A small camera on a swivel stand is bolted to the top of a plastic bracket. The stand needs a firm seat, so that its nut does not pull into the plastic.

Measured from the stand's stud:
- The bracket's top reaches 12 mm to the left and right, 14 mm to the outside and 18 mm to the inside. Its two pilot holes for 2.9 mm tapping screws are 8.5 mm to the left and right, 10 mm to the outside.
- The stud is M4 and 6 mm long. Its nut, 3.2 mm high, sits under the seat in a recess and must engage fully.
- The stand's foot is 11 mm wide. Above it, at 6.5 mm, a 29 mm disc overhangs.
- A hand may push the lens with 10 N, 47 mm above the seat.

One a year; dry surroundings.

The stud settles the thickness: 6 mm less a 3.2 mm nut leaves 2.8 mm, so I take 2 mm sheet and the thread stands 0.8 mm past the nut.

The plate is laser-cut from 5052-H32 and deburred. The 10 N push bends it with 470 N mm. Across the stud hole at least 19.5 mm of width remains, which gives 470/13 = 36 MPa, low for this alloy.

It measures 26 × 24 mm with 2 mm corners and overhangs the bracket by 1 mm at each side and 2 mm outside. Toward the inside it stops 8 mm from the stud, since nothing is fastened there.

The stud hole is 4.5 mm and the two screw holes are 3.4 mm. The screw heads, 2.4 mm high, lie under the stand's disc with 4 mm to spare. They are driven before the stand goes on.

The part in FreeCAD (millimetres):

```python
"""Camera plate. The origin lies under the stand."""

import FreeCAD as App
import Part
from FreeCAD import Vector

M3_CLEAR = 3.4
M4_CLEAR = 4.5
FLOOR_T = 2
CAMERA_Y = 26
MOUNT_L = 24
PLATE_W, PLATE_Y, PLATE_PITCH, PLATE_SCREW_Y = 24, 30, 17, 36

plate = Part.makeBox(
    MOUNT_L + 2, PLATE_W, FLOOR_T,
    Vector(-(MOUNT_L + 2) / 2, CAMERA_Y - PLATE_Y - PLATE_W / 2, 0),
)
plate = plate.makeFillet(2, [e for e in plate.Edges if e.BoundBox.ZLength > FLOOR_T / 2])

for k in (-1, 1):
    screw = Vector(k * PLATE_PITCH / 2, CAMERA_Y - PLATE_SCREW_Y, -1)
    plate = plate.cut(Part.makeCylinder(M3_CLEAR / 2, FLOOR_T + 2, screw))
plate = plate.cut(Part.makeCylinder(M4_CLEAR / 2, FLOOR_T + 2, Vector(0, 0, -1)))

result = plate
Part.show(result)
```
